Design the carrier for the two ring magnets of a slow flat motor. It must also close the drive magnet's field from above. Datum: the hub's seat face, on the spindle axis.

- Hub: a seat 60 mm across, a register of 26.94 mm rising through it, three M3 threads on a 19 mm radius.
- Drive magnet: 120 × 60 × 10 mm, bonded under the carrier with its top at the datum. The hub centres it.
- Speed-sensing magnet: 149.9 mm outside, 142 mm inside, 10 mm high, its top 4.5 mm below the datum. Your part must centre it.
- Coils come up to 11.5 mm below the datum, inside the sensing magnet.
- A ceiling lies 3 mm above the datum, with a 50 mm hole round the axis for the hub and its screw heads, and fixed posts stand 79.8 mm from the axis.

The magnet pulls down with about 70 N. Torque is 0.23 N m, speed 78 rpm at most. Dry indoor air. Quantity: 3,000 a year.

Closing the field calls for a magnetic material, and centring the outer ring calls for a wall round it. A cup drawn from 1.5 mm low-carbon steel does both in one piece. Zinc plating keeps it from rusting.

The wall is 150 mm inside, 0.1 mm over the sensing magnet. The inside corner has a radius of 4.5 mm, three thicknesses, which the sheet draws without tearing. It ends just where that magnet begins, so the magnet lies against straight wall for 7 of its 10 mm. The rim stops 11.5 mm below the datum.

Outside, the cup is 153 mm across, 3.3 mm clear of the posts. Its top is 1.5 mm under the ceiling.

A pierced 27.1 mm hole fits over the register. The magnet's pull presses the cup on to the hub's seat, so the three screws, in 3.4 mm holes, only carry the torque: 0.23 N m / 19 mm / 3 = 4 N each.

The part in FreeCAD (millimetres):

```python
"""Rotor cup."""

import FreeCAD as App
import Part
from FreeCAD import Vector

HUB_D = 27
CUP_R, CUP_H, CUP_T, CUP_CORNER = 76.5, 13, 1.5, 4.5
HUB_SCREW_R = 19


def cup_form(radius, top, corner):
    z0 = CUP_T - CUP_H
    body = Part.makeCylinder(radius, top - z0, Vector(0, 0, z0))
    top_edges = [e for e in body.Edges if e.CenterOfMass.z > top - 0.001]
    return body.makeFillet(corner, top_edges)


cup = cup_form(CUP_R, CUP_T, CUP_CORNER + CUP_T).cut(
    cup_form(CUP_R - CUP_T, 0, CUP_CORNER)
)

holes = [Part.makeCylinder((HUB_D + 0.1) / 2, 2 * CUP_H, Vector(0, 0, -CUP_H))]
screw_hole = Part.makeCylinder(1.7, 2 * CUP_H, Vector(HUB_SCREW_R, 0, -CUP_H))
for angle in (0, 120, 240):
    holes.append(screw_hole.rotated(Vector(0, 0, 0), Vector(0, 0, 1), angle))

result = cup.cut(holes)
Part.show(result)
```
